A road roller presses the lower run of a dolly's track chain to the ground. It turns on a fixed axle between two plates; design that axle. Distances count outward from the inner plate's outer face.

- Inner plate: from -10 to 0. Outer plate: from 81 to 86. Both have 14.3 mm holes.
- The roller has two sealed 6203 bearings (17 x 40 x 12), whose outer end faces lie at 24 and 72. A sleeve fills the space between their inner rings, and a loose spacer goes from 72 to 81.
- The axle must tie both plates together. The clamping force must not pass through the balls.
- It must come apart from outside the two plates.
- Load at 48: 5.5 kN in driving, and 11 kN for moments when the other track is off the ground.
- Wet grit outdoors. 1,000 a year.

The clamping path decides the shape. A 23 mm collar from 0 to 24 bears on the inner plate and on the first inner ring. The 17 mm seat then runs to 80.5, half a millimetre short of the outer plate. A screw at that end therefore presses plate, spacer, rings and sleeve against the collar, and the balls feel nothing.

Both ends are 14 mm spigots that stop short of the faces under the end washers, so the washers clamp the plates. Each end has an M8 thread, 18 mm deep.

Taken as a bar that rests freely in the plates, the axle bends with 77 N m at 5.5 kN, or 160 MPa on the 17 mm seat. At 11 kN it is 320 MPa. The outer screw also stretches the seat with about 17 kN, or 75 MPa, which makes 235 and 395 MPa in all; plain C45 of this size yields at about 305. The clamped stack should take some of the bending, which a test must show; the bearing's bore leaves no room for a thicker seat. In C45 the axle could therefore take a set at 11 kN. So it is made of 42CrMo4, quenched and tempered to a yield of at least 650 MPa: 1.6 times the 395, even if the stack takes none of the bending.

It is turned from bar of that steel, bought quenched and tempered, and zinc plated. Such bar can have a tensile strength above 1000 MPa, and hydrogen from the plating could make it brittle, so the axle is baked at about 200 °C within four hours of plating.

The part in CadQuery (millimetres):

```python
"""Roller axle, of 42CrMo4 quenched and tempered to a yield of at least 650 MPa."""

import cadquery as cq

ROLLER_BEARING = (17, 40, 12)
ROLLER_WIDTH = 48
PLATE_T = 10
CHAIN_AT, AXLE_SPAN, OUTER_T = 48, 81, 5
OUTER_FACE = AXLE_SPAN + OUTER_T
ROLLER_SPIGOT = 14
SHOULDER_GAP = 0.5
ROLLER_COLLAR = 23
ROLLER_AT = CHAIN_AT - ROLLER_WIDTH / 2
EDGE = 0.5  # lead-in chamfer of each outer edge
THREAD, CORE = 8, 6.8  # M8 and its core hole
THREAD_DEPTH, DRILLED = 18, 22

AXLE_ENDS, AXLE_SHOULDER = (1 - PLATE_T, OUTER_FACE - 0.5), AXLE_SPAN - SHOULDER_GAP  # short of the plates' faces

spigots = (
    cq.Workplane("XY", origin=(0, 0, AXLE_ENDS[0]))
    .circle((ROLLER_SPIGOT - 0.04) / 2)
    .extrude(AXLE_ENDS[1] - AXLE_ENDS[0])
    .faces("<Z or >Z")
    .edges()
    .chamfer(EDGE)
)
collar = (
    cq.Workplane("XY")
    .circle(ROLLER_COLLAR / 2)
    .extrude(ROLLER_AT)
    .faces("<Z or >Z")
    .edges()
    .chamfer(EDGE)
)
bearing_seat = (
    cq.Workplane("XY", origin=(0, 0, ROLLER_AT))
    .circle((ROLLER_BEARING[0] - 0.01) / 2)
    .extrude(AXLE_SHOULDER - ROLLER_AT)
    .faces(">Z")
    .edges()
    .chamfer(EDGE)
)

axle = spigots.union(collar).union(bearing_seat)
for end in ("<Z", ">Z"):
    axle = axle.faces(end).workplane(origin=(0, 0, 0)).cboreHole(CORE, THREAD, THREAD_DEPTH, DRILLED)

result = axle
```
